The top of a vehicle that lifts warehouse racks: the rack stands on this part, and a slewing ring below turns it.

1. Supports the rack's flat base over at least 800 x 650 mm, for 1,500 kg. In a hard stop the pressure near an edge reaches 0.05 MPa.
2. Fixed from above to the ring by six M10 screws on a 438 mm circle, with two 8 mm pins on the same circle. The ring touches between radii of 200 and 243 mm and needs a flat seat.
3. A 3 mm rubber mat is glued on top. The screws' heads are 6 mm high and must stay below its surface.
4. A camera looks up through the centre and needs 120 mm. A liner round this opening is fixed from below by three M4 screws on a 140 mm circle.
5. An inductive switch below finds a steel mark 100 mm from the centre.
6. It turns above fixed covers, so a small swept circle is better.
7. Light enough for two people. 300 a year.

I take 886 x 760 mm in 12 mm 6061-T6, laser-cut, at 21 kg; steel would weigh 60.

The corners are rounded to 160 mm, which brings the sweep down from 584 to 518 mm radius and shortens the overhang. The longest strip then reaches 272 mm past the ring's seat. At 0.05 MPa that is about 1,850 N mm per mm of width, and 6 x 1,850/11² = 92 MPa where the plate is thinned to 11 mm. The corner sags by about 3 mm. A rounding of 230 mm would sweep only 490 mm, but it would leave the corners of the 800 x 650 mm area 26 mm outside the plate; at 160 mm they lie 3 mm inside its edge. The mat ends 1.5 mm inside that edge, so I ask its designer for corners of 158.5 mm.

The ring's seat is routed 1 mm deep from below, together with the pin holes, because cut plate isn't flat. The M10 counterbores are only 5 mm deep, which leaves more metal under the heads; these stand 1 mm above the plate, inside the mat's 3 mm. A threaded hole 100 mm from the centre takes a steel screw as the switch's mark.

The part in OpenSCAD (millimetres):

```openscad
// Load plate.

$fn = 96;

CLEAR = 11;          // M10
COUNTERBORE = 17.5;  // M10
LEAD_IN = 0.4;  // chamfer at the mouth of a seat
PLATE_L = 886;
PLATE_W = 760;
PLATE_R = 160;  // the corners of the rack's 800 x 650 area lie 3 inside the edge
PLATE_T = 12;
APERTURE_D = 120;
PLATE_HOLES_D = 438;
PLATE_SINK = 5;
LINER_HOLES_D = 140;
ZERO_X = -100;
SEAT = 1;
PLATE_SEAT = [198, 246];

FINE = 360;  // facets of the large radii
eps = 0.01;


module bolt_circle(diameter, count, start = 0) {
    for (k = [0 : count - 1])
        rotate([0, 0, start + 360 * k / count])
            translate([diameter / 2, 0, 0])
                children();
}

module hole(d) {
    translate([0, 0, -eps])
        cylinder(d = d, h = PLATE_T + 2 * eps);
}

// Reamed or bored through, with a lead-in at the floor of the plate's seat.
module seat(d) {
    hole(d);
    translate([0, 0, SEAT - eps])
        cylinder(r1 = d / 2 + LEAD_IN + eps, r2 = d / 2 - eps, h = LEAD_IN + 2 * eps);
}

module counterbore(depth) {
    hole(CLEAR);
    translate([0, 0, PLATE_T - depth])
        cylinder(d = COUNTERBORE, h = depth + eps);
}

module sleeve(bore, outside, z0, z1) {
    translate([0, 0, z0])
        linear_extrude(z1 - z0)
            difference() {
                circle(d = outside, $fn = FINE);
                circle(d = bore, $fn = FINE);
            }
}


difference() {
    linear_extrude(PLATE_T)
        offset(r = PLATE_R, $fn = FINE)
            square([PLATE_L - 2 * PLATE_R, PLATE_W - 2 * PLATE_R], center = true);
    hole(APERTURE_D, $fn = FINE);
    sleeve(2 * PLATE_SEAT[0], 2 * PLATE_SEAT[1], -eps, SEAT);
    bolt_circle(PLATE_HOLES_D, 6, 30) counterbore(PLATE_SINK);
    bolt_circle(PLATE_HOLES_D, 2) seat(8);
    bolt_circle(LINER_HOLES_D, 3) hole(4);
    translate([ZERO_X, 0, 0]) hole(8);  // takes the steel screw that the zero switch sees
}
```
